Two rotary valve plugs in an aluminium block must be held in by one removable part, which lies in a cross hole and passes through a groove in each plug.

Depths are from the mouth of the hole:
- Hole: 2.6 mm in diameter, 34 mm deep, blind.
- Plug axes at 5.5 and 30.5 mm, square to the hole and 3.25 mm to one side of its axis. Each plug's 7.5 mm bore cuts across the hole.
- An M3 screw crosses at 17 mm, its axis 2.3 mm from the hole's axis. It must keep the part from sliding out.

Loads: 400 N from each plug along its own axis, and about 700 N when a plug is turned hard against its stop. Splash water reaches the hole. The fitter pushes the part in by hand and shouldn't have to look which way round it goes. Volume: 1,500 a year.

A plain pin does most of this. At 2.5 mm it slides into the hole with 0.1 mm of play. Each plug loads it in double shear, and 400 N gives 400 / (2 × 4.9 mm²) = 41 MPa. The plug's stop also strikes it, so it is of stainless 420, hardened and tempered tough.

The length is 33.6 mm. That leaves 0.2 mm at each end and, measured on the pin's axis, still carries it 1.4 mm past the far plug's bore.

The M3 screw reaches to 0.8 mm from the hole's axis, so it would foul a full pin. A waist 1.4 mm thick and 2.6 mm long clears it by 0.1 mm, and the waist's shoulders then catch on the screw. The waist is in the middle, so the pin goes in either way round, and it lies between the plugs, where the pin carries no load. Drawn bar gives the diameter; turning adds only the ends, their 0.2 mm chamfers and the waist.

The model, in build123d:

```python
"""Keeper. A pin with its waist in the middle, so that it goes in either way round.

The origin is the middle of the pin, which lies 17 mm from the mouth of the hole; z runs along the pin.
"""

from build123d import *

KEEPER_D = 2.5
KEEPER_L = 33.6
KEEPER_CHAMFER = 0.2
KEEPER_PLAY = 0.05
KEEPER_WAIST_D = 1.4
KEEPER_WAIST_L = 2.6
KEEPER_HOLE = KEEPER_GROOVE_W = KEEPER_D + 2 * KEEPER_PLAY


def turned(*outline):
    """A half section through points (diameter, z), to be revolved about the z axis."""
    with BuildSketch(Plane.XZ) as section:
        Polygon(*[(d / 2, z) for d, z in outline], align=None)
    return section.sketch


def groove(inner, outer, z, width):
    return turned((inner, z - width / 2), (outer, z - width / 2), (outer, z + width / 2), (inner, z + width / 2))


with BuildPart() as keeper:
    Cylinder(KEEPER_D / 2, KEEPER_L)
    chamfer(keeper.edges().filter_by(GeomType.CIRCLE), KEEPER_CHAMFER)
    revolve(groove(KEEPER_WAIST_D, KEEPER_HOLE, 0, KEEPER_WAIST_L), Axis.Z, mode=Mode.SUBTRACT)

result = keeper.part
```
